An incubator's fan draws chamber air up through a HEPA cartridge that users change by hand. This part carries the cartridge under the ceiling duct and seals it, so that no air bypasses the filter.

- Duct: flat 0.91 mm stainless sheet with a 50.8 mm hole, facing down. The part stays on it for good and must not narrow the hole.
- Cartridge: 140 mm across, 45 mm high, 160 g, with a smooth socket of 60 mm bore, 40 mm deep. It must hang no lower than 50 mm below the duct, to leave room over the top shelf.
- Seal: silicone O-ring, 54.5 x 3 mm, whose friction alone holds the cartridge.
- Pull to remove the cartridge: up to 50 N, an estimate.
- Humid air at 37 °C; 180 °C during sterilising.
- Yearly need: 1,000.

A ring with an accurate groove is lathe work. Tube of 63.5 mm outside and 50.8 mm inside gives the duct's bore without boring, and 304 stainless steel can be welded to the duct and bears damp and heat.

The groove sets how the filter holds. Its floor is 54.8 mm across, so the O-ring has (60 - 54.8)/2 = 2.6 mm in the socket and is squeezed by 13%. The groove is 4.2 mm wide; the ring fills about 65% of it, which leaves room for silicone to swell at 180 °C. Under it 2 mm of wall remains.

The body is 59.6 mm across, 0.2 mm clear of the socket all round, and a 2 mm taper at its end leads the cartridge on.

At the duct a 63 mm collar stops the cartridge and gives the weld an edge 6.9 mm from the groove. It is only 2.5 mm high, so the cartridge ends 47.5 mm below the duct.

CAD program (CadQuery, mm):

```python
"""Filter spigot, drawn upside down: z = 0 is the duct's underside, and +z points down in use."""

import cadquery as cq

SPIGOT_BORE, SPIGOT_COLLAR, RING_Z = 50.8, 2.5, 9
FILTER_SPIGOT = [(31.5, 0), (31.5, SPIGOT_COLLAR), (29.8, SPIGOT_COLLAR), (29.8, RING_Z - 2.1), (27.4, RING_Z - 2.1), (27.4, RING_Z + 2.1), (29.8, RING_Z + 2.1), (29.8, 13), (28.8, 15)]
outline = FILTER_SPIGOT
bore = SPIGOT_BORE

result = (
    cq.Workplane("XZ")
    .polyline([(bore / 2, outline[0][1]), *outline, (bore / 2, outline[-1][1])])
    .close()
    .revolve(360, (0, 0, 0), (0, 1, 0))
)
```
